Link from shoulder to elbow of a 20 kg robot; 1,500 a year. The axes are parallel, 790 mm apart. Datum: shoulder axis and reducer face; depth runs away from that face.

- Shoulder: rotating disc, pilot 90 × 4 mm, twelve M10 threads at 62 mm radius.
- Elbow: fixed reducer case from the same side, face at depth 46, spigot 136 × 34 mm, twelve M6 screws on a 151 mm circle.
- Outer side: a 23 mm harness, under a cover fixed at ±43 mm, heights 342 and 660, depth 152. A lid over the shoulder screws sits at depth 39.
- Both reducers run in grease, with M10 × 1 plugs from the outer side: one on the shoulder axis, two at the elbow, on its axis and 44 mm above. The harness's earth wire ends on an M5 screw, 22 mm forward at height 535.
- Stops, 3° past travel: at the shoulder two fixed 42 mm buffers, depth -52 to -18, at 132 mm radius, 88° and 131° below forward, travel -100° to 160°. At the elbow one moving 36 mm buffer, depth 14 to 40, at 112 mm radius, 25° above forward with the forearm level, travel -215° to 85°.

Peak torques: 3,000 and 1,029 N m.

Stiffness over 790 mm matters most, and the shape is hollow with lugs, so I take ductile iron, sand-cast on its side round three cores. Both reducer faces look the same way and are milled from one side, which keeps the axes parallel.

The shaft is 86 mm deep. Its inner part is a closed box round an 88 by 34 mm core, with 8 mm plates; its outer part is an open trough, 36 mm deep, for the harness. The side walls are about 12 mm thick and 100 mm apart. If they alone carry the shoulder's peak, they bear 3,000 / 0.1 / (12 × 86) = 29 MPa.

Twelve counterbored holes leave 22 mm of iron under the M10 heads. Lugs cast on above the shoulder and below the elbow meet the buffers on radial faces. Four posts in the trough carry the cover. The outline has 3° of draft, and two 40 mm openings support the inner core.

CAD program (build123d, mm):

```python
"""Upper arm, upright: x forward, z up from the shoulder axis. The shoulder's reducer face lies at y = -82, and depth runs from it toward -y.

J2 is the shoulder and J3 the elbow. Their travel counts from the arm upright and the forearm level, positive forward and down.
"""

import math
from typing import NamedTuple
from build123d import *

class Land(NamedTuple):
    """A milled flat: all that stands over the level is taken off between the limits u and v."""
    name: str
    side: str
    level: float
    u: tuple
    v: tuple
    corner: float = 25
    over: float = 7


class Seat(NamedTuple):
    """A round pocket or bore. With fit it is H7 and has a lead-in; cored is its size as cast."""
    name: str
    side: str
    level: float
    d: float
    depth: float
    at: list = [(0, 0)]
    cored: float = 0
    fit: bool = False


class Pocket(NamedTuple):
    """A milled recess inside an outline, from a level down."""
    name: str
    side: str
    level: float
    corners: list
    depth: float


class Holes(NamedTuple):
    """Drilled holes, tapped as deep as thread, or reamed, or under a counterbore of diameter head that starts at over."""
    name: str
    side: str
    level: float
    at: list
    d: float
    depth: float
    thread: float = 0
    head: float = 0
    over: float = 0
    ream: bool = False
    fine: float = 0

    @property
    def pitch(self):
        return self.fine or PITCH[self.d]

    @property
    def drill(self):
        return round(self.d - self.pitch + 0.01, 1) if self.thread else self.d


class Reducer(NamedTuple):
    name: str
    d: float
    width: float
    spigot: tuple
    back: float
    carrier: float
    pilot: float
    bores: tuple  # discs, output plate
    crank: float
    sun: float
    pins: int
    case_holes: Holes
    output_holes: Holes
    grams: float
    centre_seat: tuple = ()  # for the bearing of a hollow reducer's centre gear


def polar(r, angle, centre=(0, 0)):
    return centre[0] + r * math.cos(math.radians(angle)), centre[1] + r * math.sin(math.radians(angle))


def circle_of(n, d, start=0, centre=(0, 0)):
    return [polar(d / 2, start + 360 * k / n, centre) for k in range(n)]


def grid(us, vs):
    return [(u, v) for u in us for v in vs]


def oblong(u0, u1, v0, v1, r=0):
    return [(u0, v0, r), (u1, v0, r), (u1, v1, r), (u0, v1, r)]


def stop_lug(radii, first, last):
    """The outline of a lug between two angles."""
    return [(*polar(r, angle), 4) for r, angle in ((radii[0], first), (radii[1], first), (radii[1], last), (radii[0], last))]


UPPER_ARM = 790
TRAVEL = ((-185, 185), (-100, 160), (-215, 85), (-200, 200), (-140, 140), (-270, 270))
OVERRUN = 3  # from each end of J1, J2 and J3 to the buffer
DRAFT = 1
STOCK = 3  # on the machined faces of castings
LEAD_IN = 0.5
PITCH = {3: 0.5, 4: 0.7, 5: 0.8, 6: 1, 8: 1.25, 10: 1.5, 12: 1.75, 16: 2}
RING_GROOVE = (2.8, 1.5)  # for O-rings of 2 mm cord, squeezed by a quarter
RING_GAP = RING_GROOVE[1]
REDUCER_PILOT = 4
J2_CASE = circle_of(12, 192, 15)
J2_OUTPUT = [polar(62, post + k) for post in (60, 180, 300) for k in (-30, -10, 10, 30)]
J3_CASE = circle_of(12, 151, 15)
J3_OUTPUT = [polar(52, side + k) for side in (0, 90, 180, 270) for k in (-15, 15)]
J2_REDUCER = Reducer("two-stage cycloidal reducer, 1225 N m, 137:1", 210, 50, (172, 24), 24, 160, 90, (40, 24), 44, 10, 40,
                     Holes("case", "+Z", 41, J2_CASE, 9, 41, head=14, over=9), Holes("output", "+Z", 52, J2_OUTPUT, 10, 18, 16), 13900)
J3_REDUCER = Reducer("two-stage cycloidal reducer, 412 N m, 141:1", 166, 34, (136, 34), 34, 126, 70, (22, 34), 34, 7.5, 40,
                     Holes("case", "+Z", 27, J3_CASE, 6.6, 27, head=11, over=7), Holes("output", "+Z", 36, J3_OUTPUT, 10, 18, 16), 6500)
J2_FACE = -30
J2_STOP_R, J2_STOP_ANGLES = 132, (-88, -131)
BUFFER = (30, 42, 34)
J2_CLEAR = OVERRUN + math.degrees(math.asin(BUFFER[1] / 2 / J2_STOP_R))
J2_LUG = stop_lug((117, 147), J2_STOP_ANGLES[0] + TRAVEL[1][1] + J2_CLEAR, J2_STOP_ANGLES[1] + TRAVEL[1][0] - J2_CLEAR)
ARM_PARTING, ARM_DRAFT = -147, 3
ARM_EYES, ARM_WAIST = (108, 88), [(59, 300), (54, 650)]
ARM_J2, ARM_J3, ARM_BACK, ARM_POSTS_Y = J2_FACE - J2_REDUCER.width - 2, -128, -226, -234
ARM_PROFILE = [(ARM_J2 + STOCK, -120), (ARM_J2 + STOCK, 150, 100), (-140, 335, 150), (-140, 672, 30), (ARM_J3 + STOCK, 700, 20), (ARM_J3 + STOCK, 900),
               (-186, 900), (-198, 785, 80), (ARM_BACK, 722, 40), (ARM_BACK, 325, 100), (-155, 20, 200), (-155, -120)]  # y, z
TROUGH_FLOOR = [(-121, -120), (-121, 190, 80), (-166, 318, 20), (-190, 338, 20), (-190, 700, 50), (-180, 740, 50), (-180, 900), (-255, 900), (-255, -120)]
ARM_WALL, ARM_LEDGE = 12, [(76, 84), (96, 102), (96, 134), (76, 148)]
ARM_ROOM, ARM_CORE_HOLES = (88, (350, 685), (-182, -148)), (410, 625)
ARM_POSTS = grid((-43, 43), (342, 660))
EYE_COVER_Y, EYE_COVER_SCREWS = TROUGH_FLOOR[0][0], [polar(64, angle) for angle in (-120, 0, 120)]
ARM_OUTPUT = Holes("J2 output screws", "-Y", ARM_J2 - 22, J2_OUTPUT, 11, 24, head=18, over=18)
ARM_CUTS = [
    Seat("J2 face", "+Y", ARM_J2 + STOCK, 222, STOCK),
    Seat("J2 pilot", "+Y", ARM_J2, J2_REDUCER.pilot, REDUCER_PILOT + RING_GAP, fit=True),
    Seat("J3 face", "+Y", ARM_J3 + STOCK, 182, STOCK, [(0, UPPER_ARM)], cored=120),
    Seat("J3 spigot", "+Y", ARM_J3, J3_REDUCER.spigot[0], 35, [(0, UPPER_ARM)], cored=128, fit=True),
    Holes("J3 case screws", "+Y", ARM_J3, [(u, UPPER_ARM + v) for u, v in J3_CASE], 6, 19, 15),
    ARM_OUTPUT,
    Holes("eye cover screws", "-Y", EYE_COVER_Y, EYE_COVER_SCREWS, 6, 14, 10),
    Holes("harness cover screws", "-Y", ARM_POSTS_Y, ARM_POSTS, 6, 16, 12, head=28, over=2),
    Holes("plug", "-Y", EYE_COVER_Y, [(0, 0)], 10, 35, 12, fine=1),
    Holes("plug", "-Y", -179, grid((0,), (UPPER_ARM, UPPER_ARM + 44)), 10, 17, 14, head=22, over=2, fine=1),
    Holes("earth screw", "-Y", -189.5, [(22, 535)], 5, 14, 11, head=14, over=1),
]
ELBOW_SIDE = ARM_J3 + J3_REDUCER.width + 2
J3_STOP_R, J3_STOP_ANGLE, J3_BUFFER = 112, 25, (24, 36, 26)  # bore, outside, length
J3_CLEAR = OVERRUN + math.degrees(math.asin(J3_BUFFER[1] / 2 / J3_STOP_R))
J3_LUG = stop_lug((100, 128), J3_STOP_ANGLE - TRAVEL[2][0] + J3_CLEAR, J3_STOP_ANGLE - TRAVEL[2][1] - J3_CLEAR)


def spot(side, level, at=(0, 0)):
    """A place on a face that looks toward side; its z points out of the piece."""
    k = "XYZ".index(side[1])
    normal = [(1 if side[0] == "+" else -1) * (i == k) for i in range(3)]
    return Plane((*at[:k], level, *at[k:]), (0, 1, 0) if k == 0 else (1, 0, 0), tuple(normal)).location


def spots(cut):
    return [spot(cut.side, cut.level, at) for at in cut.at]


def shape(corners, inset=0):
    """A sketch through corners (u, v) or (u, v, radius); one corner alone is a circle."""
    if len(corners) == 1:
        return Face(Wire.make_circle(corners[0][2] - inset, Plane((*corners[0][:2], 0))))
    points = [c[:2] for c in corners]
    clockwise = sum(a[0] * b[1] - a[1] * b[0] for a, b in zip(points, points[1:] + points[:1])) < 0
    face = Face(Wire.make_polygon(points[::-1] if clockwise else points))
    for r in sorted({c[2] for c in corners if len(c) == 3 and c[2]}):
        face = face.fillet_2d(r, [p for p in face.vertices() if any(c[2:] == (r,) and math.dist(c[:2], (p.X, p.Y)) < 0.001 for c in corners)])
    return Face(face.outer_wire().offset_2d(-inset, Kind.INTERSECTION)) if inset else face


def prism(corners, axis, low, high, mode=Mode.ADD):
    """Extrudes an outline, given in the other two coordinates, from low to high along an axis."""
    plane = {"X": Plane.YZ.offset(low), "Y": Plane.XZ.offset(-high), "Z": Plane.XY.offset(low)}[axis]
    extrude(plane * shape(corners), high - low, dir=plane.z_dir, mode=mode)


def spun(points):
    """A solid of revolution about z through (radius, z)."""
    return Solid.revolve(Plane.XZ * shape([p for k, p in enumerate(points) if p != points[k - 1]]), 360, Axis.Z)


def drafted(sketch, plane, up, down=0, edge=0, draft=DRAFT):
    """A sketch on the parting plane, drawn up and down with draft, with its far edges rounded."""
    with BuildPart(mode=Mode.PRIVATE) as body:
        if down:
            extrude(sketch, down, taper=draft)
            mirror(about=Plane.XY, mode=Mode.REPLACE)
        if up:
            extrude(sketch, up, taper=draft)
        if edge:
            fillet([e for f in body.faces().filter_by(Plane.XY) if abs(f.center().Z) > 0.1 for e in f.edges()], edge)
    return plane * body.part


def pad(corners, y0, y1, edge=0, parting=0):
    """A drafted block of a casting that is parted across y."""
    return drafted(shape(corners), Plane.XZ.offset(-parting), parting - y0, y1 - parting, edge)


def cutter(cut):
    """What one seat or hole takes away."""
    r = cut.d / 2
    if isinstance(cut, Seat):
        lead = LEAD_IN * cut.fit
        return spun([(0, 0), (r + lead, 0), (r, -lead), (r, -cut.depth), (0, -cut.depth)])
    head = [(0, cut.over), (cut.head / 2, cut.over), (cut.head / 2, 0)] if cut.head else [(0, 0)]
    thread = [(r, -cut.thread), (cut.drill / 2, -cut.thread)] if cut.thread else []
    return spun([*head, (r, 0), *thread, (cut.drill / 2, -cut.depth), (0, -cut.depth - 0.3 * cut.drill)])


def machine(cuts):
    """Takes lands, seats and holes out of the part that is being built."""
    for cut in (c for c in cuts if isinstance(c, Land)):
        beyond = cut.level + (cut.over + 1) * (1 if cut.side[0] == "+" else -1)
        prism(oblong(*cut.u, *cut.v, cut.corner), cut.side[1], *sorted((cut.level, beyond)), Mode.SUBTRACT)
    for cut in (c for c in cuts if isinstance(c, Pocket)):
        out = 1 if cut.side[0] == "+" else -1
        prism(cut.corners, cut.side[1], *sorted((cut.level + out, cut.level - out * cut.depth)), Mode.SUBTRACT)
    for kind in (Seat, Holes):
        tools = [place * cutter(cut) for cut in cuts if isinstance(cut, kind) for place in spots(cut)]
        if tools:
            add(tools, mode=Mode.SUBTRACT)


def arm_outline(inset=0):
    """The upper arm from the side: two eyes and a waisted shaft."""
    low, high = [r - inset for r in ARM_EYES]
    (x0, z0), (x1, z1) = [(x - inset, z) for x, z in ARM_WAIST]
    a = polar(low, math.degrees(math.atan2(z0, x0) - math.acos(low / math.hypot(x0, z0))))
    b = polar(high, math.degrees(math.atan2(z1 - UPPER_ARM, x1) + math.acos(high / math.hypot(x1, z1 - UPPER_ARM))), (0, UPPER_ARM))
    with BuildSketch(mode=Mode.PRIVATE) as sketch:
        with BuildLine():
            FilletPolyline(a, (x0, z0), (x1, z1), b, radius=200)
            mirror(about=Plane.YZ)
            ThreePointArc((-a[0], a[1]), (0, -low), a)
            ThreePointArc(b, (0, UPPER_ARM + high), (-b[0], b[1]))
        make_face()
    return sketch.sketch


def arm_body():
    with BuildPart() as body:
        add(drafted(arm_outline(), Plane.XZ.offset(-ARM_PARTING), 100, 100, draft=ARM_DRAFT))
        prism(ARM_PROFILE, "X", -150, 150, Mode.INTERSECT)
        fillet(body.edges(Select.NEW), 6)
        for lug, top in ((J2_LUG, J2_FACE - 4), ([(x, UPPER_ARM + z, r) for x, z, r in J3_LUG], ELBOW_SIDE - 6)):  # they carry the zero marks too
            add(pad(lug, ARM_PARTING, top, 2, ARM_PARTING))
            fillet(body.edges(Select.NEW), 3)
        for side in (-1, 1):  # zero mark ledges
            add(pad([(side * x, z, 3) for x, z in ARM_LEDGE], -153, -104, 0, ARM_PARTING))
    return body.part


def arm_cores():
    with BuildPart() as trough:
        add(drafted(arm_outline(ARM_WALL), Plane.XZ.offset(-ARM_PARTING), 110, 60, draft=ARM_DRAFT))
        prism(TROUGH_FLOOR, "X", -150, 150, Mode.INTERSECT)
        for x, z in ARM_POSTS:
            prism([(x, z, 9.5)], "Y", -260, ARM_PARTING, Mode.SUBTRACT)
    with BuildPart() as room:
        prism(oblong(-ARM_ROOM[0] / 2, ARM_ROOM[0] / 2, *ARM_ROOM[1]), "Y", *ARM_ROOM[2])
        fillet(room.edges(), 8)
        for z in ARM_CORE_HOLES:
            add(pad([(0, z, 20)], -160, -110, parting=ARM_PARTING))
    return [trough.part, room.part, pad([(0, UPPER_ARM, 65)], -167, -95, 4, ARM_PARTING)]


def arm_posts():
    return [pad([(x, z, 9)], ARM_POSTS_Y - 2, -215, 0, -215) for x, z in ARM_POSTS]


body = arm_body() + arm_posts()
cores = arm_cores()
cuts = ARM_CUTS

with BuildPart() as piece:
    add(body)
    for core in cores:
        add(core, mode=Mode.SUBTRACT)
    machine(cuts)

result = piece.part
```
